Between a leg strut and a thigh pad, this small block lets the pad tilt and swivel 20° each way while it passes up to 53 N of push or pull; a walking aid has two, so 10,000 a year. Levels run forward from the middle of the strut's 3 mm sheet. The block tilts on a 4 mm cross pin at level 3.5, in a window 8.6 mm wide and 12.2 mm high whose edges stop the tilt, under a cap with its roof at 9.4. The pad's hub, 18 mm across, begins at level −7; it has a 6.15 mm bore through a 2 mm floor whose front is at −8.5, and two stop walls 12.75 mm apart from −8.5 to −7. An M3 screw with a washer holds the hub on against a spring washer that needs a 0.7 mm gap. Sweat and rain reach it.

Strength does not set the size. At the cross pin's hole 19.5 mm² is left, so 53 N makes under 3 MPa. The pin, the screw and the stops do.

The block is a turned 6061-T6 piece, since all but its flats and cross hole is round. An 8 mm stem fits the window and meets its edges at 20°. Its chamfered top stays within 5 mm of the pin's centre and clears the cap's roof, 5.9 mm away, at any tilt.

A 14 mm flange carries the push. Two flats milled 10 mm apart leave corners that meet the hub's stop walls after 20°, so no extra stop is needed.

The 5.9 mm spigot runs in the hub's bore and is 2.7 mm long: 2 mm for the floor and 0.7 mm for the spring washer. The screw clamps on the spigot's end, so tightening it does not change the drag.

The part in FreeCAD (millimetres):

```python
"""Swivel block."""

import FreeCAD as App
import Part
from FreeCAD import Vector
import math

STRUT_T = 3
TILT_PIN_D = 4
TILT_Z = STRUT_T / 2 + TILT_PIN_D / 2
STEM_D, STEM_TOP, FLANGE_D, FLANGE_FLATS, FLANGE_Z, FLANGE_T, SPIGOT_D = 8, 7.5, 14, 10, -8.5, 1.5, 6
HUB_FLOOR = 2
WAVE_GAP = 0.7
SWIVEL_HOLE = 9

ALONG_X = Vector(1, 0, 0)


def bore(d, start, end):
    """Drilled hole with the drill's point beyond its end."""
    hole = Part.makeCylinder(d / 2, end - start, Vector(0, 0, start))
    point = Part.makeCone(d / 2, 0, 0.18 * d, Vector(0, 0, end))
    return hole.fuse(point)


def spigot_end():
    return FLANGE_Z - HUB_FLOOR - WAVE_GAP


def swivel_body():
    r, end = SPIGOT_D / 2 - 0.05, spigot_end()
    flange_top = FLANGE_Z + FLANGE_T
    spigot_tip = Part.makeCone(r - 0.3, r, 0.3, Vector(0, 0, end))
    spigot = Part.makeCylinder(r, FLANGE_Z - end - 0.3, Vector(0, 0, end + 0.3))
    flange = Part.makeCylinder(FLANGE_D / 2, FLANGE_T, Vector(0, 0, FLANGE_Z))
    stem = Part.makeCylinder(STEM_D / 2, STEM_TOP - 1 - flange_top, Vector(0, 0, flange_top))
    stem_tip = Part.makeCone(STEM_D / 2, STEM_D / 2 - 1, 1, Vector(0, 0, STEM_TOP - 1))
    return spigot_tip.multiFuse([spigot, flange, stem, stem_tip]).removeSplitter()


block = swivel_body()
block = block.common(Part.makeBox(FLANGE_FLATS, 20, 30, Vector(-FLANGE_FLATS / 2, -10, -15)))
block = block.cut(Part.makeCylinder((TILT_PIN_D + 0.03) / 2, 20, Vector(-10, 0, TILT_Z), ALONG_X))
block = block.cut(bore(3, spigot_end(), spigot_end() + SWIVEL_HOLE))

result = block.removeSplitter()
Part.show(result)
```
